A battery pack rides on a flat plate inside a moving robot arm and needs holding down in every attitude, upside down included.

The pack is 56 mm wide, 19 mm thick and 67 mm long, with rounded long edges of 8 mm radius. It weighs 145 g, so it pulls with 1.4 N. It lies on a 2 mm hook-and-loop pad, which puts its outer face 21 mm above the plate.

The plate is 76 mm wide, centred on the pack. It has two pilot holes for 2.9 mm tapping screws, 34.5 mm to each side of the centre line and halfway along your part. A cover leaves 26 mm above the plate over the pack's edges. Technicians change the pack, so it must come free with two screws. The pack may reach 45 °C. We fit one to each arm, ten arms a year.

The pad stops the pack from sliding, so the strap only has to keep it from lifting off. At 1.4 N almost any section is strong enough. I choose one that prints easily and does not cut into the pack.

It is a bridge 16 mm wide and 2.5 mm thick, with 0.1 mm of play on each side of the pack. The inner corners are cut at 3 mm, well inside the pack's 8 mm rounding. The top stands 23.5 mm above the plate, under the cover's 26.

The feet are 3 mm thick and end flush with the plate at 38 mm. They take the screws in 3.2 mm holes, clear of the legs so that the heads sit flat.

ABS filament bears the pack's 45 °C. Printed on its edge and solid, its layers follow the bridge all the way round, so no leg can split off along a layer.

CAD program (OpenSCAD, mm):

```openscad
// Battery strap.
//
// x runs across the plate from its centre line, y away from the plate and z along the pack.
// The plate's face lies at y = -28, and the middle of the strap's width at z = -100.

$fn = 96;

TAPPING_FREE = 3.2;
BATTERY = [56, 19, 67];
BATTERY_PAD = [44, 2, 60];
PLATE_Y = [-36, -28];
PLATE_W = 76;
STRAP_Z = -100;
STRAP_W = 16;
STRAP_T = 2.5;
STRAP_SCREW_X = 34.5;
eps = 0.01;

BATTERY_Y = PLATE_Y[1] + BATTERY_PAD[1];

half = BATTERY[0] / 2 + 0.1;
top = BATTERY_Y + BATTERY[1];
y = PLATE_Y[1];
side = [
    [half - 3, top],
    [half, top - 3],
    [half, y],
    [PLATE_W / 2, y],
    [PLATE_W / 2, y + 3],
    [half + STRAP_T, y + 3],
    [half + STRAP_T, top - 0.5],
    [half - 0.5, top + STRAP_T]
];

module outline() {
    polygon(concat(
        side,
        [for (i = [len(side) - 1 : -1 : 0]) [-side[i][0], side[i][1]]]
    ));
}

// A hole that goes down from the origin, open at both ends.
module bore(d, depth) {
    translate([0, 0, -depth - eps])
        cylinder(d = d, h = depth + 2 * eps);
}

module strap() {
    difference() {
        translate([0, 0, STRAP_Z - STRAP_W / 2])
            linear_extrude(height = STRAP_W)
                outline();

        for (x = [-STRAP_SCREW_X, STRAP_SCREW_X])
            translate([x, y + 3, STRAP_Z])
                rotate([-90, 0, 0])
                    bore(TAPPING_FREE, 3);
    }
}

strap();
```
